A press arm hangs on this column, which slides 25 mm down at each stroke and lets the arm swing. Heights are above the floor, at rest and at the normal setting. Height setting moves the column 25 mm down or 30 up.

- Frame bearings, greased iron: bore 120 mm from 1040 to 1136, bore 110 from 590 to 729.
- Arm hub: bore 110, from 824 to 975. It is slit, and two M20 bolts clamp it on the column, so that the arm does not drop. The cut pushes it up with 59 kN, 335 mm in front of the axis.
- Inside, a pull nut 84.7 mm thick reaches up to 865 and does not follow the height setting.
- The downward pull arrives through a steel ring, 79.8 mm outside with 1 mm chamfers, whose underside lies at 1067. Between it and the cap lie two thrust bearings, which take grease at 1118. A cap with 23 mm of M84 x 2 thread closes the top at 1160.
- A stop screw, M12, acts on the nut at 798, in a waist that also takes the nut's grease.

The frame leaves room down to 550. 200 a year, for dusty workshops.

The off-centre cut makes a moment of 59 kN x 335 mm, which the two bearings, some 420 mm apart, hold with 47 kN each. Just under the arm, 160 mm above the lower reaction, the 110 x 85 mm tube bends with 47,000 x 160 / 84,000 = 90 MPa. C45 seamless tube carries that. Turned and ground, it runs directly in the iron bores.

The step from 120 to 110 mm lies at 975, on top of the arm's hub. It presses the arm down, so no clamp has to hold 59 kN by friction.

Inside, the 85 mm bore for the nut ends at 895, which leaves 5 mm above the nut at the lowest setting. Above it the bore narrows to 70 mm and opens to 80 at 1067. That shoulder carries the ring with 59,000 / 905 = 65 MPa. The stop screw's hole is at the back, where the cut compresses the wall. The foot is at 605, and reaches 555 at its lowest.

The part in build123d (millimetres):

```python
"""Column. z = 0 is its foot, 605 above the floor; the front is toward -y."""

from collections import namedtuple
from build123d import *

Chamfer = namedtuple("Chamfer", "leg")
RUN = 0.06  # off a journal in an H8 bore
BROKEN, BEVEL, NOSE, LEAD = map(Chamfer, (0.5, 1, 1.5, 2))  # edges of cut pieces
PITCH = {4: 0.7, 5: 0.8, 6: 1, 8: 1.25, 10: 1.5, 12: 1.75, 14: 2, 16: 2, 20: 2.5, 44: 7, 84: 2, 13.16: 1.337}
NIPPLE_M, NIPPLE_IN, GREASE_WAY = 6, 7.5, 4  # DIN 71412
COLUMN_D, COLUMN_FOOT_D, COLUMN_Z1, COLUMN_EDGE_R = 120, 110, 1160, 3  # over and under the shoulder that presses the arm down
COLUMN_BORE, COLUMN_Z0, COLUMN_LEAD = 70, 605, (4, 2)  # length and depth of its lead-ins
NUT_GUIDE_D, NUT_GUIDE_L, COLUMN_NECK_D, COLUMN_NECK_L, COLUMN_NECK_R = 85, 290, 107.8, 8, 1  # the pull nut's bore; the undercut at the shoulder
COLUMN_L = COLUMN_Z1 - COLUMN_Z0
TOP_NIPPLE_R = 53
CAP_M = 84
CAP_THREAD_L = 23
RUN_OUT_D = 85
RUN_OUT_L = 8
CAP_SCREW_M = 8
CAP_SCREW_DOWN = 13
TOP_GREASE_DOWN = 42
PLUG_M = 5
PLUG_IN = 12
ARM_Z = 824
ARM_HUB_H = 151
COLUMN_STEP = ARM_Z + ARM_HUB_H - COLUMN_Z0
SEAT_D = 80
SEAT_Z = 1067
DOG_M = 12
DOG_Z = 798
WAIST_NIPPLE_ANGLE = 135
WAIST_NIPPLE_R = COLUMN_FOOT_D / 2
X, Y, Z = Vector(1, 0, 0), Vector(0, 1, 0), Vector(0, 0, 1)


def outline(corners):
    """A face through the corners, rounded or chamfered where a corner says so."""
    with BuildSketch() as face:
        Polygon(*[c[:2] for c in corners], align=None)
        for u, v, edge in (c for c in corners if len(c) == 3):
            corner = face.vertices().sort_by_distance((u, v, 0))[0]
            if isinstance(edge, Chamfer):
                chamfer(corner, edge.leg)
            else:
                fillet(corner, edge)
    return face.sketch


def turned(corners, axis=Axis.Z):
    """A revolved outline of (radius, place along Z or Y)."""
    with BuildPart() as part:
        with BuildSketch(Plane.XZ if axis == Axis.Z else Plane.XY):
            add(outline(corners))
        revolve(axis=axis)
    return part.part


def rod(at, way, d, length):
    return Solid.make_cylinder(d / 2, length, Plane(origin=at, z_dir=way))


def tapped(at, way, d, depth):
    """A blind thread, drilled three pitches deeper."""
    return rod(at, way, d, depth) + rod(at, way, round(d - PITCH[d], 1), depth + 3 * PITCH[d])


def grease_way(at, way, depth):
    return tapped(at, way, NIPPLE_M, NIPPLE_IN) + rod(at, way, GREASE_WAY, depth)


def cut(*tools):
    add(list(tools), mode=Mode.SUBTRACT)


def drill(at, way, d, depth):
    cut(rod(at, way, d, depth))


TOWARD_WAIST = -X.rotate(Axis.Z, WAIST_NIPPLE_ANGLE)
WAIST_NIPPLE = Z * (DOG_Z - COLUMN_Z0) - TOWARD_WAIST * WAIST_NIPPLE_R

top, r, foot, bore, guide, (lead, lean) = COLUMN_L, (COLUMN_D - RUN) / 2, (COLUMN_FOOT_D - RUN) / 2, COLUMN_BORE / 2, NUT_GUIDE_D / 2, COLUMN_LEAD
neck = COLUMN_NECK_D / 2
with BuildPart() as column:
    add(turned([(guide + lean, 0), (foot - lean, 0), (foot, lead),
                (foot, COLUMN_STEP - COLUMN_NECK_L), (neck, COLUMN_STEP - COLUMN_NECK_L / 2), (neck, COLUMN_STEP, COLUMN_NECK_R), (r, COLUMN_STEP, BROKEN),
                (r, top, COLUMN_EDGE_R), (CAP_M / 2, top, BROKEN), (CAP_M / 2, top - CAP_THREAD_L),  # M84 x 2
                (bore, top - CAP_THREAD_L), (bore, NUT_GUIDE_L), (guide, NUT_GUIDE_L), (guide, lead)]))
    drill((0, 0, top - CAP_THREAD_L), -Z, RUN_OUT_D, RUN_OUT_L)
    drill((0, 0, top), -Z, SEAT_D, COLUMN_Z1 - SEAT_Z)  # its shoulder takes the cut
    cut(grease_way((TOP_NIPPLE_R, 0, top), -Z, TOP_GREASE_DOWN + GREASE_WAY / 2 + 1))
    drill((r, 0, top - TOP_GREASE_DOWN), -X, PLUG_M - PITCH[PLUG_M], r - bore)  # to the thrust bearings; its outer end is plugged
    drill((r, 0, top - TOP_GREASE_DOWN), -X, PLUG_M, PLUG_IN)
    cut(grease_way(WAIST_NIPPLE, TOWARD_WAIST, foot - bore))
    drill((0, r, DOG_Z - COLUMN_Z0), -Y, DOG_M, r - bore)  # M12, on the side that the cut compresses
    drill((0, r, top - CAP_SCREW_DOWN), -Y, CAP_SCREW_M, r - bore)  # M8, the cap's set screw

result = column.part
```
